In a plasma cleaner, this deck parts the vacuum chamber from the electronics. Points are x/y in mm from the front panel's middle; z is from the bench.

- Clear the chamber roof, z 382, and the matching box above, z 397.
- Clear the box's 7 mm hexagon legs at -150/19, -70/19, -146/308, 31/308, and a feedthrough, 64 across and already fitted, at -110/62.
- Front panel, inner face y 1.5: M4 studs 8.5 long at x 0, ±120, z 405. An 8 mm door switch passes at x 160, z 403.
- Rear panel, y 608.5: M4 at x ±60, ±190, z 405.
- M6 pillars, tops z 392, at ±205/585.
- Carry 10 kg on M4 at -215/110, -215/450, 55/110, 55/450, 92/80, 92/300, 92/560.
- Switches beneath, M4 at 199.5/60±12.7 and -199.5/540±12.7, adjust ±1.5 in x.
- At the right: 120 m³/h of air, four cables, four M5 earth points.
- Room: 453.6 wide. 150 yearly.

Only 15 mm separates the chamber's roof from the matching box, so the deck is a single 2 mm sheet with its stiffening flanges turned up. It lies 10 mm over the roof and 3 mm under the box. Galvanised steel, laser cut and folded, suits 150 a year.

The feedthrough is already in place when the deck goes on. Its opening is therefore a slot of 70 x 80 mm: the deck drops over it, then slides 10 mm forward onto the 8.5 mm studs. Holes of 14 mm leave about 3 mm round each leg.

The front flange reaches only 140 mm to each side, which leaves 16 mm to the door switch.

Nineteen slots of 60 x 10 mm open 110 cm² at the right. At 120 m³/h the air passes at 0.033 / 0.011 = 3 m/s.

The cover switches get slots 7.5 mm long for their adjustment. Clinch nuts take the screws from above and behind, as 2 mm is too thin to tap.

The part in CadQuery (millimetres):

```python
"""Deck; z = 0 is its underside, 392 above the bench."""

import math

import cadquery as cq

BOTH = (-1, 1)
CLEARANCE = {3: 3.4, 4: 4.5, 5: 5.5, 6: 6.6}
CLINCH_HOLE = {4: 5.4, 6: 8.7}
CAB_W = 460
CAB_D = 610
SKIN, SHEET = 1.5, 2  # panels, chassis; their inside bend radius is one thickness
REAR_IN = CAB_D - SKIN
TRAY_X = 226.5
BASE_ROW = 37
DECK_Z, DECK_LIP, DECK_ROW, DECK_TONGUE = 392, 26, 405, 140
DECK_SLIDE = 10  # the deck drops over the feedthrough, then slides onto the front panel's studs
PILLARS = [(s * 205, 585) for s in BOTH]
FRONT_STUDS = [(s * 182, BASE_ROW) for s in BOTH] + [(x, DECK_ROW) for x in (-120, 0, 120)]  # the chamber's flange hides them
REAR_XS = (-190, -60, 60, 190)
DECK_SLOT, DECK_SLOTS = (60, 10), [(138, y) for y in range(80, 441, 20)]
FEED_X = -110
FEED_Y = 62
FEED_ROOM = 70
MATCH_X = -80
HOOD_SCREW_X = 111
LEG_YS = (19, 308)
LEG_PITCH = 80
LEG_ROOM = 14
MATCH_STUDS = [(FEED_X - MATCH_X + s * LEG_PITCH / 2, LEG_YS[0]) for s in BOTH] + [(HOOD_SCREW_X, LEG_YS[1])]
MATCH_LEGS = MATCH_STUDS + [(-66, LEG_YS[1])]
BRIDGE_SCREWS = [(i * 135, j * 170) for i in BOTH for j in BOTH]
GENERATOR_Y = 280
CONTROL_HOLE = 92
CONTROL_FOOT_YS = (80, 300, 560)
SWITCH_PITCH = 25.4
SWITCH_REACH, SWITCH_SLOT = 29, (7.5, 4.5)  # from its screws to the cover: it closes at 30.2 and bottoms at 27.8, and is set in slots
COVER_SWITCHES = [(s * (CAB_W / 2 - SKIN - SWITCH_REACH), y) for s, y in ((1, 60), (-1, 540))]  # one for each side; the top comes off only after both
SWITCH_SCREWS = [(x, y + s * SWITCH_PITCH / 2) for x, y in COVER_SWITCHES for s in BOTH]
EARTH_STUDS = [(175, 590), (175, 570), (175, 550), (145, 510)]  # on the deck: the supply's earth alone, rail terminals, panels, chamber
GROMMET_HOLE, DECK_GROMMETS = 32, [(195, 300), (195, 510)]
LEAD_HOLE, LEAD_GROMMET = 10, (190, 115)
DECK_NUTS = [(MATCH_X + x, GENERATOR_Y + y) for x, y in BRIDGE_SCREWS] + [(CONTROL_HOLE, y) for y in CONTROL_FOOT_YS]


def lip(middle, out, length, height, t):
    """A square upturned flange; middle is where the flat's outer face ends, and height is measured from that face."""
    c = math.sqrt(0.5)
    normal = cq.Vector(*out).cross(cq.Vector(0, 0, 1))
    return (
        cq.Workplane(cq.Plane(origin=middle, xDir=out, normal=normal))
        .workplane(offset=-length / 2)
        .moveTo(0, 0)
        .threePointArc((2 * t * c, 2 * t * (1 - c)), (2 * t, 2 * t))
        .lineTo(2 * t, height)
        .lineTo(t, height)
        .lineTo(t, 2 * t)
        .threePointArc((t * c, t * (2 - c)), (0, t))
        .close()
        .extrude(length)
    )


def tray(height, tongue):
    """A floor with four upturned flanges; the front one reaches tongue to each side."""
    x, front, rear = TRAY_X - 2 * SHEET, SKIN + 2 * SHEET, REAR_IN - 2 * SHEET
    middle = (front + rear) / 2
    body = cq.Workplane("XY").moveTo(0, middle).rect(2 * x, rear - front).extrude(SHEET)
    for s in BOTH:
        body = body.union(lip((s * x, middle, 0), (s, 0, 0), rear - front - 2, height, SHEET))
    body = body.union(lip((0, front, 0), (0, -1, 0), 2 * tongue, height, SHEET))
    return body.union(lip((0, rear, 0), (0, 1, 0), 2 * (x - 1), height, SHEET))


deck = (
    tray(DECK_LIP, DECK_TONGUE)
    .pushPoints([(FEED_X, FEED_Y - DECK_SLIDE / 2)])
    .slot2D(FEED_ROOM + DECK_SLIDE, FEED_ROOM, 90)
    .cutBlind(SHEET)
    .pushPoints([(MATCH_X + x, y) for x, y in MATCH_LEGS])
    .circle(LEG_ROOM / 2)
    .cutBlind(SHEET)
    .pushPoints(DECK_SLOTS)
    .slot2D(*DECK_SLOT)
    .cutBlind(SHEET)
    .pushPoints(DECK_GROMMETS)
    .circle(GROMMET_HOLE / 2)
    .cutBlind(SHEET)
    .pushPoints([LEAD_GROMMET])
    .circle(LEAD_HOLE / 2)
    .cutBlind(SHEET)
    .pushPoints(PILLARS)
    .circle(CLEARANCE[6] / 2)
    .cutBlind(SHEET)
    .pushPoints(SWITCH_SCREWS)
    .slot2D(*SWITCH_SLOT)
    .cutBlind(SHEET)
    .pushPoints(DECK_NUTS)
    .circle(CLINCH_HOLE[4] / 2)
    .cutBlind(SHEET)
    .pushPoints(EARTH_STUDS)
    .circle(5 / 2)
    .cutBlind(SHEET)
    .copyWorkplane(cq.Workplane("XZ", origin=(0, SKIN, 0)))
    .pushPoints([(x, z - DECK_Z) for x, z in FRONT_STUDS if z == DECK_ROW])
    .circle(CLEARANCE[4] / 2)
    .cutBlind(-SHEET)
    .copyWorkplane(cq.Workplane("XZ", origin=(0, REAR_IN, 0)))
    .pushPoints([(x, DECK_ROW - DECK_Z) for x in REAR_XS])
    .circle(CLINCH_HOLE[4] / 2)
    .cutBlind(SHEET)
)

result = deck
```
